Two horizontal members go in each gate of a raised work platform, and there are two gates: 1,600 a year. I'd like one part for both heights.

They are welded between uprights of 38.1 mm square tube whose inner faces are 572.7 mm apart. The lower one is centred 65 mm above the floor and has to stop tools from being kicked out, up to about 100 mm. The upper one carries a latch on its outer face; the latch's case is 64 mm high and 120 long. Someone may fall against either with 900 N. The gate swings inward by hand, so don't make it heavy. The floor ends 86 mm short of the gate; under the gate lies the deck's edge tube, its top 43 mm below the floor.

Both jobs want a tall face, and neither needs much strength. Rectangular tube of 38.1 × 76.2 mm, standing on edge, serves at either height, though low down it can't stop tools alone. There it reaches 103 mm above the floor, but its underside is 27 mm above floor level and 70 mm above the edge tube, so a spanner kicked off the floor's edge can slide out beneath it. The deck's designer is therefore asked for a fixed steel strip at the foot of each gate, 70 mm high, 640 mm long and 5 mm thick, welded upright on the edge tube 3 mm outside the gate, which swings inward and clears it. The strip's top is level with the bar's underside, and its ends stay 6 mm clear of the gate posts' sockets, which stand 652 mm apart, to leave room for their welds. It makes a sill 27 mm above the floor, to be stepped over. Without the strips, the gates don't keep tools in. They belong to the deck, so the model below has only the gate bar. Higher up, its 76.2 mm face takes the 64 mm latch case with room for welds above and below.

The 38.1 mm width matches the uprights, so the gate's faces are flush.

A 900 N push at mid-length makes 129 Nm across the weak axis, about 16 MPa with the 3.175 mm wall. The wall is kept for easy welding, not for strength.

The part is S355 tube sawn square to 572.7 mm, with no holes, and painted with the gate.

The part in CadQuery (millimetres):

```python
"""Gate bar."""

import cadquery as cq

W3 = 3.175
RAIL = (38.1, 38.1, W3)
GATE_BAR = (38.1, 76.2, W3)
GATE_Y = (208, -495)
GATE_GAP = 8
GATE_W = GATE_Y[0] - GATE_Y[1] - RAIL[0] - 2 * GATE_GAP

length = GATE_W - 2 * RAIL[0]
width, height, wall = GATE_BAR

bore = (
    cq.Workplane("XY")
    .box(width - 2 * wall, length, height - 2 * wall)
    .edges("|Y")
    .fillet(wall)
)

result = (
    cq.Workplane("XY")
    .box(width, length, height)
    .edges("|Y")
    .fillet(2 * wall)
    .cut(bore)
)
```
